In a conveyor's lifting frame, a round top bar of 48 mm diameter is welded between two leaning legs of 50 mm square tube. A diagonal stiffens one upper corner; the other is bare, and this part is to stiffen it. 300 a year are needed.

Use as datum the point where the bar's underside meets the leg's inner face. Bar and leg enclose an angle of 101.2° there. A pulley hitch pulls on the bar with up to 10 kN toward the frame's foot, about 100 mm from the leg. The hitch's bolt comes within 59 mm of the datum, measured along the bar. An existing weld runs round the joint of bar and leg. The frame is used outdoors.

The pull bends the bar down close to the leg and works on the weld in that corner. A flat gusset in the frame's plane shares the load. I laser-cut it from 5 mm S235 plate, which welds to both tubes without preparation.

The corner gives room mainly along the leg. The gusset therefore reaches 86 mm down the leg but only 40 mm along the bar, which stays 19 mm clear of the hitch's bolt. Its two edges enclose the same 101.2° as bar and leg, so both lie close for welding.

Both corners on the bar are cut off by 6 mm. At the inner one this clears the existing weld. At the tip on the bar it removes a thin point that would burn away under the arc. On the leg the long edge comes in at only 20°. If it ran on to a point, the same cut would leave an end 2 mm wide, which would still burn away. The gusset therefore ends square to the leg, where it is 5 mm wide. About 80 mm of edge remain for welding on the leg, and 28 mm on the bar.

The part in build123d (millimetres):

```python
"""Knee."""

import math
from build123d import *

SLEEVE_L = 64
LOW_AXLE_X = 625
UPRIGHT_L, UPRIGHT_TOP_X = 1500, 402
UPRIGHT_AXLE_X = LOW_AXLE_X + SLEEVE_L + 1
KNEE_W, KNEE_L, KNEE_END, KNEE_T = 40, 86, 5, 5
HEAD_BELOW = 45


def sin(angle):
    return math.sin(math.radians(angle))


def cos(angle):
    return math.cos(math.radians(angle))


def heading(start, end):
    return math.degrees(math.atan2(end[1] - start[1], end[0] - start[0]))


def polar(centre, radius, angle):
    return (centre[0] + radius * cos(angle), centre[1] + radius * sin(angle))


def outline(points):
    """A polygon, always counter-clockwise."""
    area = sum(a[0] * b[1] - a[1] * b[0] for a, b in zip(points, [*points[1:], points[0]]))
    with BuildSketch() as face:
        Polygon(*(points if area > 0 else points[::-1]), align=None)
    return face.sketch


UPRIGHT_LEG = ((UPRIGHT_AXLE_X, 0), (UPRIGHT_TOP_X, UPRIGHT_L - HEAD_BELOW))

slope = heading(*UPRIGHT_LEG)
foot = polar((0, 0), -KNEE_L, slope)

with BuildPart() as knee:
    with BuildSketch() as plan:  # ends square to the leg, as a point would burn away
        add(outline([(0, 0), (-KNEE_W, 0), polar(foot, KNEE_END, slope + 90), foot]))
        chamfer(plan.vertices().group_by(Axis.Y)[-1], 6)
    extrude(amount=KNEE_T)

result = knee.part
```
